- Keeps drips and wash water from above off an electric motor that lies under a meat grinder's head.
- Datum: midway between the tops of two 14 mm bosses on the motor's terminal box. They are tapped M4 and stand 100 mm apart along the motor's axis.
- Terminal box: 150 mm long and 90 mm wide, with its lid 6 mm below the datum.
- Motor: axis 136 mm below the datum, up to 99 mm in radius, or 104 mm over four lugs near the shaft. Its feet reach 97 mm to each side and stand on rails 236 mm below.
- At the shaft, the motor ends 176 mm from the datum, and the belts run 181 mm from it. At the other end, the motor's lead comes down about 150 mm from the datum and runs back into the terminal box.
- Cooling air enters at the end face, 189 mm from the datum, and flows along the housing. Both ends must stay open.
- Frame members pass 24 mm above the datum at the motor's highest setting.
- 1,000 a year.

Water from above calls for a hood over the top and both sides, and cooling calls for open ends. A single sheet rolled into an arch does both.

It is 0.6 mm DC01, laser cut, rolled and painted. Nothing loads it, so it can be thin. It is 372 mm long, and reaches 195 mm from the datum at the air inlet and 177 mm at the shaft. That is 6 mm and 1 mm past the motor's ends, and 4 mm short of the belts.

A hood that only covered the terminal box, with 49 mm to spare at each end, would leave 65 mm of the motor bare at the air inlet and 52 mm at the shaft. Both ends stay open.

The hood lies across the lead's present way, 150 mm from the datum. The lead's designer is asked to bring it down about 205 mm from the datum instead, round the hood's end and back under the crown, which takes at least 110 mm more lead. Its lowest point should hang outside the hood, so that water drips off clear of the motor. A push-on rubber edging on that end of the hood keeps the sheet from cutting the lead.

The crown has a 30 mm flat that sits on the two bosses, with 4.8 mm holes 100 mm apart. From there, the sides curve at a 106 mm radius. That clears the corners of the box by 1.6 mm, and leaves about 17 mm for air beside the motor.

The curve runs on to 99°, so the straight skirts lean inward. Their hems pass 5 mm outside the feet and end nearly 3 mm above the rails.

The model, in FreeCAD:

```python
"""Motor shield. About the middle between its screws, on the crown's underside; x runs from the air inlet to the shaft."""

import math

import FreeCAD as App
import Part
from FreeCAD import Vector

SCREW_CLEAR = 4.8
SHIELD_INLET = 195  # past the motor's end at the air inlet; this edge takes a push-on edging
SHIELD_SHAFT = 177  # past the motor's end at the shaft, short of the belts
SHIELD_T = 0.6
SHIELD_FLAT = 30
SHIELD_R = 106
SHIELD_WRAP = 99
SHIELD_SKIRT = 112
SHIELD_SCREW_X = 50


def flank(radius, angle, skirt=0):
    """Point on the flank, angle down from the crown, then skirt along the tangent."""
    a = math.radians(angle)
    return Vector(
        -SHIELD_INLET,
        SHIELD_FLAT / 2 + radius * math.sin(a) + skirt * math.cos(a),
        -SHIELD_R + radius * math.cos(a) - skirt * math.sin(a),
    )


outer_r = SHIELD_R + SHIELD_T

inner_mid = Vector(-SHIELD_INLET, 0, 0)
inner_start = Vector(-SHIELD_INLET, SHIELD_FLAT / 2, 0)
inner_end = flank(SHIELD_R, SHIELD_WRAP)
inner_hem = flank(SHIELD_R, SHIELD_WRAP, SHIELD_SKIRT)
outer_hem = flank(outer_r, SHIELD_WRAP, SHIELD_SKIRT)
outer_end = flank(outer_r, SHIELD_WRAP)
outer_start = Vector(-SHIELD_INLET, SHIELD_FLAT / 2, SHIELD_T)
outer_mid = Vector(-SHIELD_INLET, 0, SHIELD_T)

profile = Part.Wire([
    Part.LineSegment(inner_mid, inner_start).toShape(),
    Part.Arc(inner_start, flank(SHIELD_R, SHIELD_WRAP / 2), inner_end).toShape(),
    Part.LineSegment(inner_end, inner_hem).toShape(),
    Part.LineSegment(inner_hem, outer_hem).toShape(),
    Part.LineSegment(outer_hem, outer_end).toShape(),
    Part.Arc(outer_end, flank(outer_r, SHIELD_WRAP / 2), outer_start).toShape(),
    Part.LineSegment(outer_start, outer_mid).toShape(),
    Part.LineSegment(outer_mid, inner_mid).toShape(),
])

half = Part.Face(profile).extrude(Vector(SHIELD_INLET + SHIELD_SHAFT, 0, 0))
shield = half.fuse(half.mirror(Vector(0, 0, 0), Vector(0, 1, 0))).removeSplitter()

screws = [
    Part.makeCylinder(SCREW_CLEAR / 2, 4 * SHIELD_T, Vector(x, 0, -2 * SHIELD_T))
    for x in (-SHIELD_SCREW_X, SHIELD_SCREW_X)
]

result = shield.cut(screws)
Part.show(result)
```
